Between the fixed roof over a server's drives and its removable top cover lies a gap, and this part bridges it. x runs rearwards from the rack posts, y from the middle, z from the underside.

The roof ends at x 139.4 and the top cover starts at x 183; all three share a top face at z 43.85. Both neighbours have a lap 1.05 mm below that face, the roof's reaching back to x 143.2, the cover's forward to x 177.7. The chassis walls' outer faces are at y ±220, each with an M3 thread at x 174, z 35.5.

Below stands the drives' circuit board, its rear face at x 145.6 and its top edge at z 42.5. Keep that edge from moving back when a drive is plugged in with 25 N. Nothing may stand above the top face or beyond y ±224. We need 3,000 a year.

A strip 43 mm long and 442.4 wide fills the gap with 0.3 mm at each end and lies on both laps. It is 1.0 mm galvanised steel, punched and folded, which needs no die of its own.

Skirts 14 mm deep lap the chassis walls with 0.2 mm of play. A 3.4 mm hole in each takes the M3 screw.

A flat strip this wide is limp: its second moment is 43 x 1³ / 12 = 3.6 mm⁴. A bead 13 mm wide and 0.6 deep, pressed downwards along 402 mm, nearly doubles that. It runs at x 162, clear of both laps.

Four 4.2 mm holes at x 147.8, y ±66 and ±198, take clinched posts. With a 4.2 mm post the face lies 0.1 mm behind the circuit board, so its top edge can't lean back when a drive is pushed in.

CAD program (OpenSCAD, mm):

```openscad
// Backplane cover.

$fn = 96;
eps = 0.01;

HEIGHT = 43.85;
SIDE = 220;
T = 1.0;  // chassis sheet
R = 0.8;  // its inside bend radius
TOP = HEIGHT - T;  // underside of roof and covers
ROOF_END = 139.4;
COVER_START = 183;
SKIRT_SIDE = SIDE + 0.2 + T;  // the covers' skirts lap the walls
SKIRT = 14;
CLINCH_HOLE = 4.2;
BEAD_H = 0.6;
STRIP_SCREW = [174, 35.5];
STRIP_BEAD = [162, 402, 13];
BACKPLANE_X = 143.6;
BACKPLANE_T = 2;
STRIP_POSTS = [for (y = [-198, -66, 66, 198]) [BACKPLANE_X + BACKPLANE_T + 2.2, y]];

start = ROOF_END + 0.3;
end = COVER_START - 0.3;
x = STRIP_BEAD[0];
length = STRIP_BEAD[1];
width = STRIP_BEAD[2];

// A block as long as the strip, its upper long edges rounded.
// "over" lengthens it at both ends and at the bottom.
module bent_block(half_width, top, radius, over = 0) {
    bottom = HEIGHT - SKIRT - over;
    translate([start - over, 0, 0])
        rotate([90, 0, 90])
            linear_extrude(end - start + 2 * over)
                hull() {
                    translate([-half_width, bottom])
                        square([2 * half_width, top - radius - bottom]);
                    for (side = [-1, 1])
                        translate([side * (half_width - radius), top - radius])
                            circle(radius);
                }
}

// Sheet with a skirt folded down on each side
module sheet() {
    difference() {
        bent_block(SKIRT_SIDE, HEIGHT, R + T);
        bent_block(SKIRT_SIDE - T, TOP, R, over = eps);
    }
}

// Screw holes through both skirts
module screws() {
    translate([STRIP_SCREW[0], 0, STRIP_SCREW[1]])
        rotate([90, 0, 0])
            cylinder(h = 2 * (SKIRT_SIDE + T), d = 3.4, center = true);
}

// Bead pressed down into the sheet; the sizes are its flat's
module bead() {
    translate([x, 0, TOP - BEAD_H])
        hull()
            for (side = [-1, 1])
                translate([0, side * (length - width) / 2, 0]) {
                    cylinder(h = BEAD_H, d1 = width, d2 = width + 2 * BEAD_H);
                    translate([0, 0, BEAD_H])
                        cylinder(h = eps, d = width + 2 * BEAD_H);
                }
}

// Clinch holes for the posts
module posts() {
    for (p = STRIP_POSTS)
        translate([p[0], p[1], HEIGHT])
            cylinder(h = 2 * (T + eps), d = CLINCH_HOLE, center = true);
}

module strip() {
    difference() {
        union() {
            sheet();
            bead();
        }
        screws();
        translate([0, 0, T]) bead();
        posts();
    }
}

strip();
```
